We need a small safety wheel for each flank of a pool cleaning robot. It normally hangs clear of the floor and touches only when the robot tips, or when somebody sets it down crooked on the pool's edge.

It turns on a fixed stainless pin, 3 mm in diameter, whose axis is 27 mm above the floor. The pin sits in a holder with two cheeks, at least 7.2 mm apart. The holder's bridge is 17.2 mm above the axis. The robot's underside next to it is about 15 mm above the floor: the wheel must stand at least 3 mm proud of it and still clear the floor by 8 mm or more.

Worst load: 50 N, briefly, when a full robot lands on one side. It lives in chlorinated water at up to 35 °C, without grease or seals. Two per robot, 100,000 a year.

The underside and the bridge bracket the diameter. At 32 mm the wheel clears the floor by 11 mm, stands about 4 mm proud of the underside and leaves 1.2 mm under the bridge.

PP stands chlorinated water, runs unlubricated on stainless steel and is cheap to injection mould. The section is the same on both sides of the middle plane, so two plain mould halves make it: a 2.2 mm web, a rim 6 mm wide and a hub 6.6 mm wide, which leaves at least 0.6 mm of side play between the cheeks.

The bore is 3.3 mm in the middle and opens to 3.5 mm at the ends, so that the core pins draw. The 50 N gives 50 / (3 x 6.6) = 2.5 MPa on average. The taper concentrates it near the middle, which I accept for an occasional touch. The tread is crowned by 0.6 mm.

CAD program (CadQuery, mm):

```python
"""Side wheel. Stands clear of the floor and catches the tub when it tips."""

import cadquery as cq

SIDE_WHEEL_D = 32
SIDE_WHEEL_W = 6
SIDE_AXLE_D = 3

d = SIDE_WHEEL_D
w = SIDE_WHEEL_W
axle = SIDE_AXLE_D

r, bore, hub = d / 2, axle / 2 + 0.15, axle / 2 + 2.3
web = 1.1  # half thickness
half = [
    (bore + 0.1, w / 2 + 0.3),
    (hub - 0.15, w / 2 + 0.3),
    (hub, web),
    (r - 2.7, web),
    (r - 2.6, w / 2),
    (r - 0.6, w / 2),
]

wheel = (
    cq.Workplane("XZ")
    .polyline([*half, (r, 0), *((x, -z) for x, z in reversed(half)), (bore, 0)])
    .close()
    .revolve(360, (0, 0, 0), (0, 1, 0))
)

# outer corners of the rim
wheel = wheel.edges("%CIRCLE").edges(cq.selectors.RadiusNthSelector(-2)).fillet(1)

# web to hub and web to rim
wheel = (
    wheel.edges("%CIRCLE")
    .filter(lambda e: abs(abs(e.Center().z) - web) < 0.01)
    .fillet(0.6)
)

result = wheel
```
